The rear opening of a greenhouse cart's frame, 520 mm wide and 240 high, needs a closing panel that keeps splashes and hands out of the electrics. From the opening's centre, mounting blocks with M5 threads sit at ±248 and ±110 mm, with two plain backing blocks at the middle of the long edges; all their faces lie 4 mm behind the frame's outer face, and the panel must not stand proud of it. Seen from outside, a signal lamp's 5 mm lead passes through 215 mm left of centre and 85 up, in a grommet for a 10 mm hole. It meets sun, damp and 5 to 45 °C, and two are needed a year.

I choose ASA sheet, 3 mm thick: it keeps its colour in the sun, doesn't corrode, and is milled to shape on a router without special tooling. It must not be laser-cut: the edges would melt and give off toxic fumes, hydrogen cyanide among them. In the 4 mm recess it lies 1 mm behind the frame's face.

Plastic grows much more than the aluminium round it. Over 40 °C, about 500 mm of ASA changes by nearly 2 mm. So the panel is 518 by 238 mm, with 1 mm free on every side, and its four corner holes are slots, 8 mm long and 5.5 high. An M5 screw can shift 1.5 mm each way in them, so the panel doesn't bow between its screws on a hot day.

The slots lie lengthwise because the long side moves most. The backing blocks stop the middle from being pushed in, so it needs no ribs or extra screws. The lead has a plain 10 mm hole for its grommet, and the corners have a 2 mm radius.

CAD program (CadQuery, mm):

```python
"""Rear panel."""

import cadquery as cq

BODY_W = 600
PROFILE = 40
SILL_Z = 190
RAIL_Z = 470
CROSS_L = BODY_W - 2 * PROFILE
PANEL_T = 3
PANEL_GAP = 1
PANEL_SCREW = 12
PANEL_BLOCK_H = 20
PANEL_H = RAIL_Z - SILL_Z - PROFILE
PANEL_SLOT = 8
GROMMET_AT, GROMMET_HOLE = (215, 85), 10  # the signal lamp's lead: left of centre and up, seen from outside (+Z)
CLEAR = {3: 3.4, 4: 4.5, 5: 5.5, 6: 6.6, 8: 9}


def panel(span, openings=()):
    sheet = (
        cq.Workplane("XY")
        .box(span - 2 * PANEL_GAP, PANEL_H - 2 * PANEL_GAP, PANEL_T, centered=(True, True, False))
        .edges("|Z")
        .fillet(2)
        .faces(">Z")
        .workplane(origin=(0, 0, 0))
        .rarray(span - 2 * PANEL_SCREW, PANEL_H - PANEL_BLOCK_H, 2, 2)
        .slot2D(PANEL_SLOT, CLEAR[5])
        .cutThruAll()
    )
    for d, points in openings:
        sheet = sheet.faces(">Z").workplane(origin=(0, 0, 0)).pushPoints(points).hole(d)
    return sheet


def make_rear_panel():
    return panel(CROSS_L, [(GROMMET_HOLE, [(-GROMMET_AT[0], GROMMET_AT[1])])])


result = make_rear_panel()
```
